Support for one side of a sheet-metal hood on a travelling carriage. The hood's other side already stands on a leg.

Take the carriage plate's top as height zero. The hood's left wall is 2 mm sheet; it begins 429 mm up and is 455 mm long. Outside that wall the carriage plate goes on for only 30 mm, so the support has to stand in that strip, near the rear corner. A lid comes down over the wall to 594 mm.

Allow for about 10 kg of the hood. The carriage normally accelerates at 3.7 m/s² square to the wall, but when it runs into its shock absorbers it stops at about 43 m/s². The screws into the plate can be put in from below. 120 a year, indoors.

The strip is 30 mm wide and the wall starts 429 mm up, so a plain upright bar does the job: 6061-T6 flat, 70 x 25 mm, sawn to 499 mm, drilled, tapped and anodised. The two broad faces stay as drawn.

The emergency stop governs: 10 x 43 = 430 N at 468 mm gives 201 N m. Across its thin way the bar has W = 70 x 25² / 6 = 7,300 mm³, so 28 MPa.

Two M8 threads, 40 mm apart in the foot, take screws from under the plate. The moment tries to tip the bar over its edge, 12.5 mm from the screws, which asks 16 kN of the pair; tightened to about 15 kN each, they hold it down. They don't keep the joint wholly shut: one edge of the foot starts to lift at 30 kN x 25 mm / 6 = 125 N m, so it gapes briefly in an emergency stop and then closes again. Normal running asks only 10 x 3.7 x 0.468 = 17 N m and leaves it shut.

Two M6 threads go right through at 452 and 484 mm, so the hood's wall is screwed on from inside. Tapping through is quicker than a blind thread and leaves no chips.

The model, in CadQuery:

```python
"""Hood pillar. The carriage plate's top lies at z = 846, and the outer face of the hood's left wall at x = -230."""

import math
import cadquery as cq

PITCH = {8: 1.25}
SEAT_T = 13
BLOCK_HEIGHT = 45
BEAM_Z = (528, 758)
RAIL_Z = BEAM_Z[1] + SEAT_T
DECK_T = 30
DECK_Z = (RAIL_Z + BLOCK_HEIGHT, RAIL_Z + BLOCK_HEIGHT + DECK_T)
HOOD_X = 230
PILLAR_T, PILLAR_Y, PILLAR_TOP = 25, (470, 540), 1345


def tapped(plane, points, d, depth):
    """A blind thread, with the tap drill running on under it."""
    holes = plane.pushPoints(points)
    drill = holes.circle((d - PITCH[d]) / 2).extrude(depth + 2 * PITCH[d], combine=False)
    return holes.circle(d / 2).extrude(depth, combine=False).union(drill)


PILLAR_SCREWS = [(-HOOD_X - PILLAR_T / 2, y) for y in (PILLAR_Y[0] + 15, PILLAR_Y[1] - 15)]
HOOD_SCREWS = [(sum(PILLAR_Y) / 2, z) for z in (1298, 1330)]

# M8 x 35 screws from below, with their heads sunk 9 into the deck
screw_depth = math.ceil(35 - (DECK_T - 9) + 2 * PITCH[8])
pillar_threads = tapped(cq.Workplane("XY", origin=(0, 0, DECK_Z[1])), PILLAR_SCREWS, 8, screw_depth)

# M6 threads through the pillar for the hood
hood_threads = (
    cq.Workplane("YZ", origin=(-HOOD_X - PILLAR_T, 0, 0))
    .pushPoints(HOOD_SCREWS)
    .circle(6 / 2)
    .extrude(PILLAR_T)
)

result = (
    cq.Workplane("XY", origin=(-HOOD_X - PILLAR_T, PILLAR_Y[0], DECK_Z[1]))
    .box(PILLAR_T, PILLAR_Y[1] - PILLAR_Y[0], PILLAR_TOP - DECK_Z[1], centered=False)
    .cut(pillar_threads)
    .cut(hood_threads)
)
```
